Two wrist joints of a welding arm are each driven by a toothed belt from a small servo. We need the driven pulley on the reducer's hollow input shaft; 400 a year, two per arm.

- Belt: HTD 5M, 9 mm wide. The motor's pulley has 20 teeth and a flange on the outer side only. The reduction is 1.6 to 1.
- Shaft: 29.98 mm, with two flats 0.5 mm deep, 90 degrees apart, that cover at least 4 to 10.5 mm from the pulley's inner face.
- Axial room: 17 mm between housing floor and cover.
- Motor peak 1.9 N m at up to 6,000 rpm, reversing constantly.
- It must come off for a belt or bearing change.

A ratio of 1.6 from 20 teeth means 32, so the toothed diameter is 49.8 mm. Peak torque is 1.9 × 1.6 = 3.0 N m, or about 120 N in the belt at the pitch radius. Aluminium carries that easily and keeps the spinning mass low. The blank is turned from 6061-T6, its grooves are milled, and it is anodised.

One flange is enough: it stands on the inner side, and the motor pulley's flange guards the other. At 13 mm long the pulley leaves 11.5 mm of teeth for a 9 mm belt and fits the 17 mm room.

Two M4 set screws bear on the flats. With 32 teeth a groove falls at both 0 and 90 degrees, so I put the screws there. They are 8 mm long and end at radius 22.5, just under the groove's root at 22.7, so the belt never touches them. Constant reversing could work them loose, and a third of a turn would lift them past the root, so they are set with medium thread lock; a hex key still frees them for a belt or bearing change. At the flats they share 3.0 / 0.0145 = 210 N.

The part in FreeCAD (millimetres):

```python
"""Input pulley."""

import math
import FreeCAD as App
import Part
from FreeCAD import Vector


def polar(r, angle):
    return r * math.cos(math.radians(angle)), r * math.sin(math.radians(angle))


SHAFT = 30
FLAT_DEEP = 0.5
BELT_PITCH = 5
PULLEY_LONG = 13
PULLEY_FLANGE = 1.5
GROOVE_R = 1.6
GROOVE_DEEP = 2.2

teeth = 32
bore = SHAFT
screw_tip = SHAFT / 2 - FLAT_DEEP  # radius at which its set screws bear
screw_angles = (0, 90)
r = teeth * BELT_PITCH / (2 * math.pi) - 0.57


def make_blank(by=0.5):
    """The turned blank, with its square outside corners chamfered."""
    flange_r = round(2 * r + 5.5) / 2
    bore_r = bore / 2
    profile = [
        (bore_r + by, 0),
        (flange_r - by, 0),
        (flange_r, by),
        (flange_r, PULLEY_FLANGE - by),
        (flange_r - by, PULLEY_FLANGE),
        (r, PULLEY_FLANGE),
        (r, PULLEY_LONG - by),
        (r - by, PULLEY_LONG),
        (bore_r + by, PULLEY_LONG),
        (bore_r, PULLEY_LONG - by),
        (bore_r, by),
    ]
    points = [Vector(x, 0, z) for x, z in profile]
    face = Part.Face(Part.makePolygon(points + points[:1]))
    return face.revolve(Vector(0, 0, 0), Vector(0, 0, 1), 360)


def make_groove():
    """One belt groove on the +x side, round at its floor and open outwards."""
    z = PULLEY_FLANGE
    floor = r - GROOVE_DEEP
    centre = floor + GROOVE_R
    outer = r + 3
    arc = Part.Arc(Vector(centre, GROOVE_R, z), Vector(floor, 0, z), Vector(centre, -GROOVE_R, z)).toShape()
    sides = Part.makePolygon([
        Vector(centre, -GROOVE_R, z),
        Vector(outer, -GROOVE_R, z),
        Vector(outer, GROOVE_R, z),
        Vector(centre, GROOVE_R, z),
    ])
    return Part.Face(Part.Wire([arc] + sides.Edges)).extrude(Vector(0, 0, PULLEY_LONG))


def make_tap(angle, d=4, above=0.5):
    """A set screw hole through to the bore, drawn at its major diameter."""
    depth = r - screw_tip + 0.6
    z = PULLEY_FLANGE + (PULLEY_LONG - PULLEY_FLANGE) / 2
    return Part.makeCylinder(d / 2, depth + above, Vector(*polar(r - depth, angle), z), Vector(*polar(1, angle), 0))


groove = make_groove()
grooves = [groove.rotated(Vector(0, 0, 0), Vector(0, 0, 1), 360 * k / teeth) for k in range(teeth)]

wheel = make_blank().cut(grooves)
wheel = wheel.cut([make_tap(a) for a in screw_angles])

result = wheel
Part.show(result)
```
